The front end of a stepper's stator needs an insulator that its ten coils are wound over. Heights are from the stack's front face, radii from the axis.

The poles are 4 mm wide, every 36°, with slots from 19.4 to 24.8 mm. Liners pushed through from the rear stand 1.3 mm out of the slots, give or take 0.25 mm with the stack. They are 0.85 mm thick, and their outer skin is 0.24 mm inside the iron. Each coil is 2.4 mm thick and lies between 20.6 and 23.7 mm. The winding needle needs a 1.7 mm mouth into each slot.

The bracket over it leaves 7.5 mm of height, between radii of 18.2 and 27.3 mm. Live wire must stay 1.6 mm from iron and from the bracket, measured through air and over surfaces. We build 30,000 a year, and nothing but the winding will hold the piece down.

The wire needs a stiff former and an unbroken barrier, so this is one ring moulded in glass-filled nylon, PA6-GF30.

The joint with the liners is the weak place for insulation. Each liner's end enters a rebate 1.6 mm deep, which takes the 1.3 mm lap and the stack's tolerance. The way from wire to iron is then 0.85 mm across the liner and 1.3 mm down it, 2.15 mm in all, or 1.9 mm with the tallest stack. The rebate's sides taper by 7° to lead the liners in.

The plate over each pole is 2.4 mm thick, which leaves 0.8 mm above the rebate's depth. Its edges are rounded to 0.4 mm where the wire bends over them. The coil's top comes to 4.8 mm, so the inner lips and the outer wall rise to 5.6 mm and keep the turns from spilling. That leaves 1.9 mm under the bracket, and 2.7 mm between the wire and the bracket. The outer wall is a ten-sided ring, 25.7 mm from axis to flat.

The model, in CadQuery:

```python
"""Insulator. The front one: it laps over the ends of the liners."""

import math
import cadquery as cq

SHEET = 0.5
STATOR_SHEETS = 42
STACK_H = STATOR_SHEETS * SHEET
BORE = 35
POLES = 10
POLE_PITCH = 360 / POLES
POLE_W = 4
SHOE_BACK = 19.4
SLOT_BACK = 24.8
SLOT_R = 0.3
LINER = 0.85
LINER_PLAY = 0.05
LINER_DRAFT = 0.5
LINER_MOUTH = 1.7  # for the winding needle
LIP_LAND = 0.5  # the lips end square, past the coil's last layer
LAP = 1.3  # the rear insulator's liners run unbroken through the stack, and this far into rebates in the front one
LAP_GAP = 0.3  # for the stack's tolerance
LAP_PLAY = 0.04
LAP_DRAFT = 7  # leads the liners in
LINER_L = STACK_H + LAP
CAP_T = LAP + LAP_GAP + 0.8  # the plate over the front end of each pole
PLATE_R = 0.4
CAP_H = 5.6
LIP_FRONT = 18.8
WALL_BACK, WALL_CHAMFER = 25.7, 1.5
POST_AT = 25.55
POST_W = 1  # a rib in each corner leads the melt


def slope(angle):
    return math.tan(math.radians(angle))


def polar(radius, angle):
    return radius * math.cos(math.radians(angle)), radius * math.sin(math.radians(angle))


def turned(point, angle):
    x, y = polar(point[0], angle)
    u, v = polar(point[1], angle + 90)
    return x + u, y + v


def drafted(points, z0, z1, angle, true_at):
    """The outline (counterclockwise) drawn out from z0 to z1. It has its own size at true_at, and narrows upward by the angle."""

    def outline(z):
        inset = (z - true_at) * slope(angle)
        up = cq.Vector(0, 0, 1)
        corners = []
        for before, point, after in zip(points[-1:] + points[:-1], points, points[1:] + points[:1]):
            a, p, b = cq.Vector(*before), cq.Vector(*point), cq.Vector(*after)
            u, v = up.cross((p - a).normalized()), up.cross((b - p).normalized())
            corners.append(p + (u + v) * (inset / (1 + u.dot(v))) + up * z)
        return corners

    low, high = outline(z0), outline(z1)
    sides = zip(low, low[1:] + low[:1], high[1:] + high[:1], high)
    faces = [cq.Face.makeFromWires(cq.Wire.makePolygon(c, close=True)) for c in (low, high, *sides)]
    return cq.Workplane(obj=cq.Solid.makeSolid(cq.Shell.makeShell(faces)))


def both_sides(half):
    """A slot's outline from the corners beside one pole, mirrored about the slot's middle."""
    return half + [turned((x, -y), POLE_PITCH) for x, y in half[::-1]]


def slot_outline(inset):
    """The slot's shape, that far inside the iron."""
    front, side, back, spread = SHOE_BACK + inset, POLE_W / 2 + inset, SLOT_BACK - inset, slope(POLE_PITCH / 2)
    return both_sides([(front, front * spread - 0.5), (front, side + SLOT_R), (front + SLOT_R, side), (back - SLOT_R, side), (back, side + SLOT_R),
                       (back, back * spread - SLOT_R)])


def mouth(x):
    return x, x * slope(POLE_PITCH / 2) - LINER_MOUTH / 2 / math.cos(math.radians(POLE_PITCH / 2))


def winding_room(inset):
    """The room for the wire in one slot, that far inside the iron at the stack's face, through the whole insulator."""
    front, side, back = SHOE_BACK + inset, POLE_W / 2 + inset, SLOT_BACK - inset
    post = [(back, back * slope(POLE_PITCH / 2) - POST_W), turned((POST_AT - POST_W, -POST_W / 2), POLE_PITCH / 2)]
    tip = mouth(front - LIP_LAND)
    room = both_sides([mouth(BORE / 2), tip, (front, tip[1]), (front, side), (back, side), *post])
    return drafted(room, -1, CAP_H + 1, -LINER_DRAFT, 0)


REAR_INSET = LINER_PLAY + LINER
FRONT_INSET = REAR_INSET + LINER_L * slope(LINER_DRAFT)


def cut_around(body, tool):
    """Cuts the tool from the body once per pole."""
    for i in range(POLES):
        body = body.cut(tool.rotate((0, 0, 0), (0, 0, 1), i * POLE_PITCH))
    return body


def end_ring(inset, plate, high):
    """What the coils' ends are wound on: a plate over each pole, between a lip and the outer wall. z = 0 lies on the stack."""
    front, back = SHOE_BACK + inset, SLOT_BACK - inset
    flat = WALL_BACK * slope(POLE_PITCH / 2) - WALL_CHAMFER
    wall = [turned((WALL_BACK, y), i * POLE_PITCH) for i in range(POLES) for y in (-flat, flat)]
    lip_corner = LIP_FRONT / math.cos(math.radians(POLE_PITCH / 2))
    lips = [polar(lip_corner, (i + 0.5) * POLE_PITCH) for i in range(POLES)]
    half = (POLE_W + 3) / 2
    channel = [(front, -half), (back, -half), (back, half), (front, half)]

    ring = drafted(wall, 0, high, LINER_DRAFT, 0).cut(drafted(lips, 0, high, -LINER_DRAFT, 0))
    ring = cut_around(ring, winding_room(inset))
    ring = cut_around(ring, drafted(channel, plate, high + 1, -LINER_DRAFT, 0))

    # The wire is wound over these edges
    return (
        ring.edges()
        .filter(lambda e: abs(e.Center().z - plate) < 0.01)
        .filter(lambda e: abs(math.hypot(e.Center().x, e.Center().y) - (front + back) / 2) < 1)
        .fillet(PLATE_R)
    )


def rebate():
    """The room for one liner's end in the front insulator."""
    return drafted(slot_outline(FRONT_INSET - LINER - LAP_PLAY), 0, LAP + LAP_GAP, LAP_DRAFT, LAP)


result = cut_around(end_ring(FRONT_INSET, CAP_T, CAP_H), rebate())
```
